Between a micro servo and the turning part of a desktop robot arm sits a piece that passes on 0.22 N m and takes tipping loads of up to 3.0 N m off the servo's shaft. All heights are from the fixed deck under it: the lid leaves a Ø44.6 space up to 5.2 mm and a Ø30.6 hole above, and the servo's horn, with a Ø7.2 hub and an arm tapering from 6 to 3.8 mm wide and reaching 16.5 mm, has its top at 3.5 mm and takes an M2.5 × 6 screw from above into a shaft that ends at 2.3 mm. The arm's Ø30 yoke rests at 8.1 mm, held by two 3 mm screws 10 mm ahead of and behind the axis that reach 6.8 mm down; 8.5 mm to each side it has a pocket 5.4 × 7.4 mm and 2.4 deep, longer sideways. Make 200 a year, for indoor use.

This is a thrust disc first and a coupling second. It is Ø44 and 4.6 mm thick, and runs with 0.3 mm of room below, above and round it. A tipping load turns it by 0.8° at most before the rim meets the deck, and the rim then takes the load.

A Ø30 boss rises to the yoke. Two keys, 5 × 7 mm and 2 high, fit the yoke's pockets with 0.2 mm a side and stop it from slipping round if the screws' grip gives. The screws form their own thread in Ø2.4 holes.

The horn lies in a pocket 3.2 mm deep, where five crush ribs bite 0.04 mm and take out the play. Its arm points between a key and a screw hole. A 2.2 mm floor above it is clamped by the shaft screw, which still has 2.6 mm of thread.

It is printed in PLA with its underside on the bed, which makes the running face smooth.

CAD program (CadQuery, mm):

```python
"""Rotor, with z = 0 on its underside, 0.3 above the deck. The servo's shaft screw clamps it to the horn. Under a tipping load its rim meets the deck within the play of the servo's bush."""

from math import atan, degrees
import cadquery as cq

RUN = 0.3  # between printed faces that slide
PASS = 0.6  # between pieces that pass without touching
SEAT = 0.2  # a side, round a key or peg, and round a horn between its ribs
LEAD_IN = 0.4
LAYER = 0.2
RIB_W, RIB_BITE, RIB_RAMP = 1.5, 0.04, 0.8
HUB_RIBS = (75, 180, 285)
HORN_HUB_D, HORN_TIP_D, HORN_ROOT_W = 7.2, 3.8, 6
HORN_LONG = 16.5
HORN_FLANK = HORN_LONG - HORN_TIP_D / 2  # where the straight flanks end
PILOT = 2.4
HORN_CLEAR, HORN_SCREW_BORE = 2.9, 5.4
ROTOR_D, ROTOR_T, ROTOR_H, ROTOR_POCKET = 44, 4.6, 7.8, 3.2
ROTOR_FLOOR = 2.2  # between the horn and its screw's head
ROTOR_HORN_ANGLE = 145  # between a key and a yoke screw
KEY_L, KEY_W, KEY_H, KEY_OFFSET = 7, 5, 2, 8.5
NECK_D = 30
YOKE_SCREW_PITCH = 20
ORIGIN, Z_AXIS = (0, 0, 0), (0, 0, 1)


def horn(depth, grow=0):
    """Hub and tapered arm along +x."""
    root, tip = HORN_ROOT_W / 2 + grow, HORN_TIP_D / 2 + grow
    arm = (
        cq.Workplane("XY")
        .polyline([(HORN_FLANK, tip), (0, root), (0, -root), (HORN_FLANK, -tip)])
        .threePointArc((HORN_FLANK + tip, 0), (HORN_FLANK, tip))
        .close()
        .extrude(depth)
    )
    return cq.Workplane("XY").circle(HORN_HUB_D / 2 + grow).extrude(depth).union(arm)


def horn_rib(length):
    """A rib that bites into a face on x = 0, from a wall on the +x side; it runs along z, with a ramp at z = 0."""
    return (
        cq.Workplane("XZ")
        .polyline([(-RIB_BITE, RIB_RAMP), (RUN, 0), (PASS, 0), (PASS, length), (-RIB_BITE, length)])
        .close()
        .extrude(RIB_W / 2, both=True)
    )


def horn_pocket(depth):
    """Seat for a horn, rising from the face on z = 0 that looks at the servo: three ribs grip the hub, and two the end of the arm."""
    taper = (HORN_ROOT_W - HORN_TIP_D) / 2 / HORN_FLANK
    x = HORN_FLANK - RIB_W / 2
    rib = horn_rib(depth - LEAD_IN)
    mouth = cq.Solid.makeCone(HORN_HUB_D / 2 + SEAT + LEAD_IN, HORN_HUB_D / 2 + SEAT, LEAD_IN)
    pocket = horn(depth, SEAT).union(cq.Workplane(obj=mouth))
    for angle in HUB_RIBS:
        pocket = pocket.cut(rib.translate((HORN_HUB_D / 2, 0, LEAD_IN)).rotate(ORIGIN, Z_AXIS, angle))
    for way in (1, -1):
        flank = rib.rotate(ORIGIN, Z_AXIS, way * (90 - degrees(atan(taper))))
        pocket = pocket.cut(flank.translate((x, way * (HORN_ROOT_W / 2 - taper * x), LEAD_IN)))
    return pocket


def bridged_hole(d, head, floor):
    """The screw's hole up from z = 0, through the roof of a horn pocket that prints mouth down: its first two layers bridge the hole as a slot and as a square."""
    slot = (
        cq.Workplane("XY")
        .circle(head / 2)
        .extrude(LAYER)
        .intersect(cq.Workplane("XY").rect(d, 2 * head).extrude(LAYER))
    )
    square = cq.Workplane("XY").rect(d, d).extrude(2 * LAYER)
    return slot.union(square).union(cq.Workplane("XY").circle(d / 2).extrude(floor))


def bore(d, depth):
    """A hole down from z = 0 with a lead-in at its mouth."""
    r = d / 2
    return (
        cq.Workplane("XZ")
        .polyline([(0, 0), (0, -depth), (r, -depth), (r, -LEAD_IN), (r + LEAD_IN, 0)])
        .close()
        .revolve(360, (0, 0, 0), (0, 1, 0))
    )


disc = cq.Workplane("XY").circle(ROTOR_D / 2).extrude(ROTOR_T).edges("%CIRCLE").chamfer(LEAD_IN)
neck = cq.Workplane("XY").circle(NECK_D / 2).extrude(ROTOR_H).faces(">Z").edges().chamfer(LEAD_IN)
rotor = disc.union(neck)

for y in (-KEY_OFFSET, KEY_OFFSET):
    key = cq.Workplane("XY", origin=(0, y, ROTOR_H)).rect(KEY_W, KEY_L).extrude(KEY_H)
    rotor = rotor.union(key)
rotor = rotor.faces(">Z").edges().chamfer(LEAD_IN)

screw_hole = bridged_hole(HORN_CLEAR, HORN_HUB_D + 2 * SEAT, ROTOR_FLOOR).translate((0, 0, ROTOR_POCKET))
rotor = rotor.cut(horn_pocket(ROTOR_POCKET).rotate(ORIGIN, Z_AXIS, ROTOR_HORN_ANGLE))
rotor = rotor.cut(screw_hole.rotate(ORIGIN, Z_AXIS, ROTOR_HORN_ANGLE))

rotor = rotor.cut(bore(HORN_SCREW_BORE, ROTOR_H - ROTOR_POCKET - ROTOR_FLOOR).translate((0, 0, ROTOR_H)))
for x in (-YOKE_SCREW_PITCH / 2, YOKE_SCREW_PITCH / 2):
    rotor = rotor.cut(bore(PILOT, ROTOR_H).translate((x, 0, ROTOR_H)))

result = rotor
```
